Two cameras stand on the sensor frame of an underwater crawler, one upright on a bar and one hanging below another. Each needs a post that lets it pan and tilt when it is set up.

1. Bars: 15 mm and 20 mm square. One M6 screw comes through the bar into the post.
2. The camera's clamp has a lug 12 mm thick and 15 mm wide, with an M6 thread across it. The thread's axis lies 32 mm from the bar. The lug ends 8 mm past that axis and must be free to turn.
3. The lug is centred on the post's axis, and the camera's axis is 58 mm beyond the pivot.
4. If the camera strikes something, it takes up to 230 N along the driving direction.
5. Fuel or water. Ten a year.

Pan comes from turning a round post on its single screw, and tilt from a cross screw, so the part is a turned piece with two flats. 6061-T6 is light, high up on the frame.

The foot is 56 mm across and 7 mm thick, with an M6 thread 15 mm deep. Above it stands a 28 mm stem, whose top is 40 mm from the bar. From 19 mm up, the flats leave one cheek 6 mm thick, set off to the side so that the lug sits on the post's axis. The lug's corner sweeps √(8² + 7.5²) = 11 mm, and the step lies 13 mm below the pivot, so it turns freely.

A knock of 230 N acts 71 mm above the step: 16 N m. While the camera looks along the driving direction, the cheek takes this edgewise. On its narrow side, 14.4 mm wide, that is 16,300 / (6 × 14.4² / 6) = 79 MPa. Panned a quarter turn, the cheek takes it across its 6 mm: counted as 14.4 mm wide throughout, that is 16,300 / (14.4 × 6² / 6) = 189 MPa, the worst case, and still inside the alloy's yield of 240 MPa.

The part in build123d (millimetres):

```python
"""Camera post."""

from build123d import *

CLEAR = {3: 3.4, 4: 4.5, 5: 5.5, 6: 6.6, 8: 9, 10: 11}  # clearance holes, ISO 273 medium
CAMERA_LUG = 12
CAMERA_POST = (56, 7)  # diameter, thickness of its foot
CAMERA_STEM = (28, 40)  # diameter, height
CAMERA_STEP = 19
CAMERA_CHEEK = 6  # between the flats for the clamp and for its screw
CAMERA_POST_PIVOT = 32
DOWN = (Align.CENTER, Align.CENTER, Align.MAX)
CUT = Mode.SUBTRACT
X = Vector(1, 0, 0)
Z = Vector(0, 0, 1)


def section(*points):
    """Half section of a round piece through (diameter, z); a third number chamfers that corner."""
    plain, out = [Vector(p[0] / 2, p[1]) for p in points], []
    for k, p in enumerate(plain):
        near = (plain[k - 1], plain[(k + 1) % len(plain)])
        out += [p + (q - p).normalized() * points[k][2] for q in near] if len(points[k]) > 2 else [p]
    with BuildSketch(Plane.XZ) as sketch:
        Polygon(*out, align=None)
    return sketch.sketch


def holes(points, way, d, depth):
    """Holes that start at points, on a face that looks along way."""
    with Locations(*[Plane(p, z_dir=way) for p in points]):
        Cylinder(d / 2, depth, align=DOWN, mode=CUT)


with BuildPart() as post:
    revolve(section((0, 0), (CAMERA_POST[0], 0, 1), (*CAMERA_POST, 1), (CAMERA_STEM[0], CAMERA_POST[1]), (*CAMERA_STEM, 1), (0, CAMERA_STEM[1])))
    for x, side in ((-CAMERA_LUG / 2, Align.MIN), (-CAMERA_LUG / 2 - CAMERA_CHEEK, Align.MAX)):
        with Locations((x, 0, CAMERA_STEP)):
            Box(*[CAMERA_STEM[1]] * 3, align=(side, Align.CENTER, Align.MIN), mode=CUT)
    holes([(-CAMERA_LUG / 2, 0, CAMERA_POST_PIVOT)], X, CLEAR[6], CAMERA_STEM[0])
    holes([(0, 0, 0)], -Z, 6, 15)

result = post.part
```
